A crusher's outlet is set by two sliding steel wedges, each moved by a screw that a man turns with a ratchet. The nut sits in the wedge and has to carry the screw's pull and push. Positions count from the screw's axis.

- Screw: heat-treated steel, Tr52x8.
- The wedge has a pocket 80 mm wide and 120 mm long along the screw, with corner radii of 10 mm. Its floor lies 45 mm below the axis. It is open at the top, where the wedge ends 59.8 mm above the axis.
- The screw passes through the pocket's end walls in 58 mm holes.
- While the crusher works, up to 265 kN pushes along the screw. Turning happens only at standstill, against about 25 kN.
- The nut must not turn, and must be replaceable without scrapping the wedge.
- Greased by hand, with dust about.
- 48 a year.

A steel screw turned under load in a steel nut may seize, so the nut is cast bronze, CuSn12. It is milled as a plain block that drops into the pocket from above, and can be renewed.

It fills the pocket's length, which gives 15 turns of thread. Each turn bears on about π x 48 x 4 = 603 mm², so 265 kN makes 29 MPa.

The block is 79.6 x 119.9 mm. The 0.4 mm across lets it drop in, and the flat sides keep it from turning. Along the screw it has only 0.1 mm, so that the wedge hardly shifts when the push reverses. Its corners have 11 mm radii, to clear the pocket's 10.

The height of 90 mm puts the thread on the axis when the block rests on the floor. The end face then bears on 57.6 x 90 mm less the 58 mm hole, about 2540 mm², at 104 MPa.

CAD program (CadQuery, mm):

```python
"""Setting nut."""

import cadquery as cq

SCREW_D = 52
NUT = (80, 120, 90)

nut = (  # Tr52x8
    cq.Workplane("XY")
    .box(NUT[0] - 0.4, NUT[1] - 0.1, NUT[2])
    .edges("|Z")
    .fillet(11)
    .faces(">Y")
    .workplane(origin=(0, 0, 0))
    .hole(SCREW_D)
)

result = nut
```
